The thumb key of a contrabass clarinet pushes two rods at once through a small seesaw plate. The plate needs a pivot on the key.

- The plate is 2.5 mm thick, with a 4.0 mm hole.
- It rocks from −12° to +10° and must stay free with the pivot fully tightened.
- The key offers a lug 4 mm thick, with an M3 thread right through. The plate lies against the lug's face.
- The thumb puts up to 10 N on the pivot, square to its axis.
- Sweat and small amounts of key oil are present; the joint has to come apart for service.
- Make 20 a year.

To stay tight in the lug and still let the plate turn, the pivot needs a shoulder that stops against the lug. It is turned in one piece from stainless 303 and passivated, so the bearing surface needs no plating that could wear off.

The shoulder is 3.95 mm across in the 4.0 mm hole and 2.7 mm long, which leaves the plate 0.2 mm of side play. A 6 mm head, 1.4 mm thick, keeps the plate on and has a 0.6 mm screwdriver slot.

The M3 stud is 4 mm long, flush with the back of the lug. Its relief next to the shoulder is the weakest section, at 2.4 mm. The thumb's 10 N acts 1.35 mm away and bends it to 10 × 1.35 / 1.36 = 10 MPa.

The model, in OpenSCAD:

```openscad
// Shoulder screw.

$fn = 96;

PITCH = 0.5;  // ISO metric coarse, M3
RELIEF = 1.2;  // the groove behind a thread
LUG_T = 4;
PIVOT_HEAD = 1.4;
SLOT_W = 0.6;
SLOT_DEPTH = 0.7;
ARM_T = 2.5;
SHOULDER_D = 4;
SHOULDER_STUD = [3, PITCH, LUG_T];
eps = 0.01;

// A turned body from its outline, as [radius, z].
module turned(corners) {
    rotate_extrude() polygon(corners);
}

// Thread depth is rounded to 0.1, halves down.
function root_d(d, pitch) = d - 2 * ceil(7 * pitch - 0.5) / 10;

// Outline of a thread below z = 0, with its chamfer and relief
function stud(d, pitch, length) =
    let (r = d / 2, root = root_d(d, pitch) / 2)
    [[0, -length], [root, -length], [r, r - root - length], [r, -RELIEF], [root, -RELIEF], [root, 0]];

SHOULDER_L = ARM_T + 0.2;

module shoulder_blank() {
    r = SHOULDER_D / 2 - 0.025;
    turned(concat(
        stud(SHOULDER_STUD[0], SHOULDER_STUD[1], SHOULDER_STUD[2]),
        [
            [r, 0],
            [r, SHOULDER_L],
            [3, SHOULDER_L],
            [3, SHOULDER_L + PIVOT_HEAD],
            [0, SHOULDER_L + PIVOT_HEAD]
        ]
    ));
}

module screw() {
    difference() {
        shoulder_blank();
        translate([-7 / 2, -SLOT_W / 2, SHOULDER_L + PIVOT_HEAD - SLOT_DEPTH])
            cube([7, SLOT_W, SLOT_DEPTH + eps]);
    }
}

screw();
```
